In two joints of a robot neck, the moving link turns round the outside of its own motor. This part is the fixed journal between them. Distances run from the inner face of the frame's front wall.

- The front wall has a seat of 24 mm diameter, 1.5 mm deep.
- The rear wall stands from 48 to 52 mm. Its 24 mm eye is slit and can be pinched by a screw. The part goes in through it.
- Two greased bronze bushings, 24.01 mm in the bore, run from 1 to 13 mm and from 35 to 47 mm. Each presses with up to 30 N and swings ±45°.
- The motor inside is 22 mm across and must not be touched.
- Eight a year, for indoor use.

Between a 22 mm motor and a 24 mm bushing there is 1 mm of radius for both wall and clearance. I give the motor 0.15 mm all round with a 22.3 mm bore. That leaves a wall of 0.83 mm.

So thin a tube that rubs on bronze and is pinched at one end should be hard and stiff, so it is turned from 303 stainless, not aluminium. The load is no trouble: 30 N at 7 mm from the front wall bends it with about 0.6 MPa.

The outside is 23.96 mm, which runs with 0.05 mm of play in the bushings and slides through the eye before that is pinched. The length of 54 mm fills the front seat and stands 0.5 mm out of the rear wall. Chamfers of 0.3 mm lead it through both bushings.

The part in build123d (millimetres):

```python
"""Motor sleeve. z runs along its axis to the rear, from the floor of the front seat, 1.5 mm in front of the front wall's inner face."""

from build123d import *

LEAD_IN = 0.3
WALL = 4
SPAN = 48
SLEEVE_D, SLEEVE_BORE, SLEEVE_PLAY, SLEEVE_OUT, RECESS = 24, 22.3, 0.04, 0.5, 1.5


def turned(*corners):
    """Revolves an outline of (radius, z) corners about z."""
    with BuildSketch(Plane.XZ, mode=Mode.PRIVATE) as section:
        Polygon(*corners, align=None)
    revolve(section.sketch, Axis.Z)


span = SPAN

outside, bore, length = (SLEEVE_D - SLEEVE_PLAY) / 2, SLEEVE_BORE / 2, RECESS + span + WALL + SLEEVE_OUT
with BuildPart() as part:
    turned((bore, 0), (outside - LEAD_IN, 0), (outside, LEAD_IN), (outside, length - LEAD_IN), (outside - LEAD_IN, length),
           (bore + LEAD_IN, length), (bore, length - LEAD_IN))

result = part.part
```
